Each end of the robot's electronics box needs a wall that holds a connector panel and keeps rain out. With two a robot, that makes 80 a year.

Take the middle of the floor plate's top, at the wall's outside face, as zero; y points outward, z up. The side walls are 346 apart and reach 59 outward at the floor. A bar crosses at z 200; its tongue stands behind the wall, with M5 threads at z 190, x ±40 and ±120. The floor has M6 threads at y 31, x ±53.5 and ±160.5.

The panel, 304 x 160 and centred at z 99, comes from inside with a 2 mm gasket. Its M5 nuts are at x 0, ±71 and ±142 at z 29 and 169, and at x ±142 at z 99. All its fittings lie within 264 x 118. Loads are those of hands on plugs.

One folded sheet does the job: an upright wall and a ledge on the floor. It is laser-cut from 3 mm 5052, which bends without cracking at a 4 mm inside radius, and powder coated. No tooling is needed for 80 pieces.

The ledge points outward and is 56 deep, so its four screws can be reached from outside and it stays within the side walls. The wall is 345 wide and 199.5 high. That leaves 0.5 mm at each side and under the bar, to be filled with sealant. A bead along the foot of the wall, inside the box, shuts the joint between ledge and floor.

A 264 x 118 window shows all the fittings. It leaves about 20 mm of panel behind the frame all round, for gasket and screws. Twelve 6 mm holes match the panel's nuts, and four more at z 190 tie the wall to the bar.

The part in build123d (millimetres):

```python
"""End frame. Its outside face is y = 0, the underside of its ledge z = 0. Here y points into the box, against the brief's y: the ledge runs to y = -56."""

from build123d import *

BOX_W = 356
BASE_Z = 248
WALL_T = 5
WALL_H = 200
SHEET_T, SHEET_R, PANEL_Y, PANEL_Z, LEDGE_Y = 3, 4, 432, 347, 488
FRAME_W = BOX_W - 2 * WALL_T - 1
FRAME_H = WALL_H - 0.5
WINDOW = (264, 118, 8)
PANEL_SCREWS = [(71 * i, 70 * j) for j in (-1, 0, 1) for i in (-2, -1, 0, 1, 2) if j or abs(i) == 2]
LEDGE_SCREWS, LEDGE_SCREW_Y = [107 * (i - 1.5) for i in range(4)], 463
FRAME_SCREWS, FRAME_SCREW_Z = (-120, -40, 40, 120), 438
UP = (Align.CENTER, Align.CENTER, Align.MIN)
CUT = Mode.SUBTRACT
ORIGIN = [(0, 0)]


def rod(d, z0, z1, at=ORIGIN, mode=Mode.ADD, on=Plane.XY):
    with Locations(*(on.location * Pos(x, y, min(z0, z1)) for x, y in at)):
        Cylinder(d / 2, abs(z1 - z0), align=UP, mode=mode)


def bore(d, z0, z1, at=ORIGIN, on=Plane.XY):
    rod(d, z0, z1, at, CUT, on)


def folded(plane, corners, t, r):
    """The section of a bent sheet, from the corners of its outside face; the metal lies to their left."""
    ways = [(Vector(b) - Vector(a)).normalized() for a, b in zip(corners, corners[1:])]
    lefts = [Vector(-w.Y, w.X) * t for w in ways]
    inside = [Vector(p) + a + b for p, a, b in zip(corners, [Vector(), *lefts], [*lefts, Vector()])]
    with BuildSketch(plane) as section:
        with BuildLine():
            FilletPolyline(*corners, radius=r + t)
            FilletPolyline(*inside, radius=r)
            Line(corners[0], inside[0])
            Line(corners[-1], inside[-1])
        make_face()
    return section.sketch


FRAME_HOLES = [*((x, z + PANEL_Z - BASE_Z) for x, z in PANEL_SCREWS), *((x, FRAME_SCREW_Z - BASE_Z) for x in FRAME_SCREWS)]

with BuildPart() as frame:
    extrude(folded(Plane.YZ, [(PANEL_Y - LEDGE_Y, 0), (SHEET_T, 0), (SHEET_T, FRAME_H)], SHEET_T, SHEET_R), FRAME_W / 2, both=True)
    fillet(frame.edges().filter_by(Axis.Z).group_by(Axis.Y)[0], 5)
    with BuildSketch(Plane.XZ):
        with Locations((0, PANEL_Z - BASE_Z)):
            RectangleRounded(*WINDOW)
    extrude(amount=-SHEET_T, mode=CUT)
    bore(6, -SHEET_T, 0, FRAME_HOLES, Plane.XZ)
    bore(7, 0, SHEET_T, [(x, PANEL_Y - LEDGE_SCREW_Y) for x in LEDGE_SCREWS])

result = frame.part
```
